- First reduction wheel behind a servo's motor, at 3,500 rpm.
- Heights in mm from the wheel's underside.
- Motor pinion: brass, 10 teeth, module 0.3, 20°, shift +0.4, axis 8.7 away, teeth from −0.1 to 1.4.
- Pressed on a hardened stub, 3.525 over its toothed lands, from −0.1 to a shoulder at 1.0.
- Room: floor at −0.4, another wheel at 1.45, a fixed post 7.6 from the axis.
- Torque at stall: 0.035 N m, in both directions.
- The mesh should run freely; its backlash hardly reaches the output.
- Yearly need: 20,000.

This wheel is a flat disc, because the load is small and the height is scarce. The 8.7 mm centres give 48 teeth. Shifted inward by 0.4, they measure 14.76 mm across and pass the post with 0.2 mm to spare.

Tooth force is 0.035 N m / 7.2 mm = 5 N. On a 1 mm face that is about 55 MPa in bending with a form factor near 0.3, so strength does not decide the width. The 1 mm also gives the press fit its length and keeps 0.45 mm below the next wheel.

It is turned and reamed in one holding from quenched and tempered bar, then hobbed. A disc this thin could warp if it were hardened afterwards.

The 3.5 mm bore is 0.025 mm smaller than the stub, with a 0.2 mm chamfer on the shoulder side. The teeth are cut 0.03 mm thin for a free mesh.

CAD program (CadQuery, mm):

```python
"""First wheel."""

import math
import cadquery as cq

SHIFT, PRESSURE_ANGLE, ROOT_ROUND = 0.4, 20, 0.5
FAST_BACKLASH = 0.03  # thins the teeth so that the mesh runs freely; little of its play reaches the output
FIRST_WHEEL = (0.3, 48, -SHIFT, FAST_BACKLASH)  # module, teeth, shift, backlash


def tip_d(gear):
    module, teeth, shift, _ = gear
    return module * (teeth + 2 + 2 * shift)


FIRST_SEAT_D = 3.5
FIRST_WHEEL_B = 1
SEAT_CHAMFER = 0.2


def polar(radius, angle):
    return (radius * math.cos(angle), radius * math.sin(angle))


def teeth_outline(gear):
    """Spur teeth with round roots, one of them on +x."""
    # each involute flank is drawn as one arc through three of its points
    m, z, shift, backlash = gear
    pressure = math.radians(PRESSURE_ANGLE)
    pitch_r, tip_r = m * z / 2, tip_d(gear) / 2
    base_r, root_r = pitch_r * math.cos(pressure), tip_r - 2.25 * m
    flank_r = max(base_r, root_r + ROOT_ROUND * m)
    middle_r = 0.6 * flank_r + 0.4 * tip_r
    thickness = m * (math.pi / 2 + 2 * shift * math.tan(pressure)) - backlash

    def half(r):
        roll = math.acos(base_r / r)
        return thickness / (2 * pitch_r) + math.tan(pressure) - pressure - math.tan(roll) + roll

    step = 2 * math.pi / z
    outline = cq.Workplane("XY").moveTo(*polar(flank_r, -half(flank_r)))
    for middle in (k * step for k in range(z)):
        outline = (
            outline
            .threePointArc(polar(middle_r, middle - half(middle_r)), polar(tip_r, middle - half(tip_r)))
            .threePointArc(polar(tip_r, middle), polar(tip_r, middle + half(tip_r)))
            .threePointArc(polar(middle_r, middle + half(middle_r)), polar(flank_r, middle + half(flank_r)))
            .threePointArc(polar(root_r, middle + step / 2), polar(flank_r, middle + step - half(flank_r)))
        )
    return outline.close()


gear = FIRST_WHEEL
width = FIRST_WHEEL_B
bore = FIRST_SEAT_D
edge = SEAT_CHAMFER

wheel = (
    teeth_outline(gear)
    .extrude(width)
    .faces(">Z")
    .workplane(origin=(0, 0, width))
    .hole(bore)
    .edges(cq.selectors.NearestToPointSelector((0, 0, width)))
    .chamfer(edge)
)

result = wheel
```
